- Sits on an air cylinder's end cap and holds the ends of two bands, so that each can be tightened.
- Datum: cap's outer end face (x), its top (z), its middle (y).
- Cap: top 20 mm long and 52 mm wide, with a 10 mm wide channel along the middle. M3 threads at x 8, y ±8.2.
- Plastic strip in the channel: a loose steel jaw, 5.4 × 3 mm, rests on it at x 3.9, its top at z 0.2. It needs an M3 screw pressing down and holds 25 N.
- Steel band, 7 × 0.15 mm: runs in just below the cap's top and turns up at x 8 to z 6.5. An M3 screw along x, at z 3.8, must push it outward; it keeps 10 N.
- Cushion screw at x 15.5, y -8.5: needs a 2.5 mm screwdriver from above. Its 6 mm washer, flush with the cap, must be held down.
- A load plate passes at z 13.
- 3,000 a year; -20 to 80 °C.

Two crossing screws, a window and several pockets in a small block suit a moulding, and 3,000 a year justify the tool. Acetal keeps its size and is tough enough for 25 N.

The block is 20 × 24 × 8 mm, which stays 5 mm under the passing plate. Threads cut in acetal would creep under lasting tension, so both tightening screws run in square M3 nuts in pockets. The downward screw's nut bears on 4 mm of plastic above it, and the other on the block's inner end wall.

A tongue 9.8 mm wide and 1.2 mm deep locates the block in the 10 mm channel. The steel band rises in a window that starts at x 8, and its screw presses it against the window's wall. The underside covers the washer, and a hole of 3 to 3.5 mm lets the screwdriver through.

Outer sides have 3° of draft, except the shallow tongue's, which are straight, and most inner ones 0.6°. Coring pockets from below leave a 2 mm roof, to avoid thick sections that sink.

The part in build123d (millimetres):

```python
"""Clamp block."""

import math
from build123d import *

CAP_L = 20
M3_CLEAR = 3.4
M3_HEAD_BORE = 6
M3_HEAD_H = 3
BLOCK_SCREW_X, BLOCK_SCREW_Y = 8, 8.2
NEEDLE_X, NEEDLE_Y = 15.5, -8.5
BLOCK_W, BLOCK_H, BLOCK_EDGE_R, BLOCK_DRAFT, DRAFT = 24, 8, 0.4, 3, 0.6
WINDOW_X, WINDOW_L, WINDOW_W, BAND_SLOT = 8, 5, 6.6, (1.6, 7.8)
TONGUE_W, TONGUE_H = 9.8, 1.2
STRIP_SCREW_X, STRIP_SCREW_HOLE, STRIP_NUT_Z, NEEDLE_WAY = 3.9, 3.6, 4, (3.5, 3)
BAND_SCREW_Z, BAND_NUT_X = 3.8, 17
NUT_AF, NUT_T, NUT_ROOM = 5.5, 1.8, 0.3  # DIN 562 M3
BLOCK_POCKETS, POCKET_Y, POCKET_W, BLOCK_ROOF = [(1.6, 4, -1), (1.6, 4, 1), (12.6, 18.2, 1)], 7.7, 5.2, 2  # from, to, side


def block_body():
    with BuildPart() as body:
        with BuildSketch():
            Rectangle(CAP_L, BLOCK_W, align=(Align.MIN, Align.CENTER))
        extrude(amount=BLOCK_H, taper=BLOCK_DRAFT)
        fillet(body.edges() - body.faces().sort_by(Axis.Z)[0].edges(), BLOCK_EDGE_R)
    return body.part


def block_top_holes():
    """The holes that open upward: screw heads, and the way to the strip screw."""
    holes = [(BLOCK_SCREW_X, side * BLOCK_SCREW_Y, M3_HEAD_BORE, BLOCK_H - M3_HEAD_H) for side in (-1, 1)]
    holes += [(STRIP_SCREW_X, 0, STRIP_SCREW_HOLE, STRIP_NUT_Z)]
    with BuildPart() as tops:
        for x, y, d, floor in holes:
            with BuildSketch(Plane.XY.offset(floor)):
                with Locations((x, y)):
                    Circle(d / 2)
            extrude(amount=BLOCK_H - floor, taper=-DRAFT)
    return tops.part


nut = NUT_AF + NUT_ROOM
lean = math.tan(math.radians(DRAFT))
with BuildPart() as block:
    add(block_body())
    with BuildSketch():
        with Locations((0.05, 0)):
            Rectangle(WINDOW_X - 0.15, TONGUE_W, align=(Align.MIN, Align.CENTER))
    extrude(amount=-TONGUE_H)
    add(block_top_holes(), mode=Mode.SUBTRACT)
    # The screwdriver's way to the needle
    with Locations((NEEDLE_X, NEEDLE_Y, BLOCK_H / 2)):
        Cone(NEEDLE_WAY[0] / 2, NEEDLE_WAY[1] / 2, BLOCK_H, mode=Mode.SUBTRACT)
    # The window in which the cover band's end is clamped
    for length, width in ((WINDOW_L, WINDOW_W), BAND_SLOT):
        with BuildSketch():
            with Locations((WINDOW_X - BAND_SCREW_Z * lean, 0)):
                Rectangle(length, width, align=(Align.MIN, Align.CENTER))
        extrude(amount=BLOCK_H, taper=DRAFT, mode=Mode.SUBTRACT)
    # The band screw's arch, open to the underside
    with BuildSketch(Plane.YZ.offset(WINDOW_X + WINDOW_L / 2)):
        with BuildLine():
            Polyline((-M3_CLEAR / 2, BAND_SCREW_Z), (-M3_CLEAR / 2 - 0.1, 0), (M3_CLEAR / 2 + 0.1, 0), (M3_CLEAR / 2, BAND_SCREW_Z))
            ThreePointArc((M3_CLEAR / 2, BAND_SCREW_Z), (0, BAND_SCREW_Z + M3_CLEAR / 2 - 0.05), (-M3_CLEAR / 2, BAND_SCREW_Z))
        make_face()
    extrude(amount=CAP_L, mode=Mode.SUBTRACT)
    # Nut pockets, screw holes and coring
    with BuildSketch():
        with Locations((BAND_NUT_X + BAND_SCREW_Z * lean, 0)):
            Rectangle(NUT_T + NUT_ROOM, nut, align=(Align.MAX, Align.CENTER))
    extrude(amount=BAND_SCREW_Z + nut / 2, taper=DRAFT, mode=Mode.SUBTRACT)
    with BuildSketch(Plane.XY.offset(-TONGUE_H)):
        with Locations((STRIP_SCREW_X, 0)):
            Rectangle(nut, nut)
    extrude(amount=TONGUE_H + STRIP_NUT_Z, taper=DRAFT, mode=Mode.SUBTRACT)
    with BuildSketch():
        with Locations((BLOCK_SCREW_X, -BLOCK_SCREW_Y), (BLOCK_SCREW_X, BLOCK_SCREW_Y)):
            Circle(M3_CLEAR / 2 + 0.05)
    extrude(amount=BLOCK_H - M3_HEAD_H, taper=DRAFT, mode=Mode.SUBTRACT)
    with BuildSketch():
        for x0, x1, side in BLOCK_POCKETS:
            with Locations(((x0 + x1) / 2, side * POCKET_Y)):
                RectangleRounded(x1 - x0, POCKET_W, 0.8)
    extrude(amount=BLOCK_H - BLOCK_ROOF, taper=DRAFT, mode=Mode.SUBTRACT)

result = block.part
```
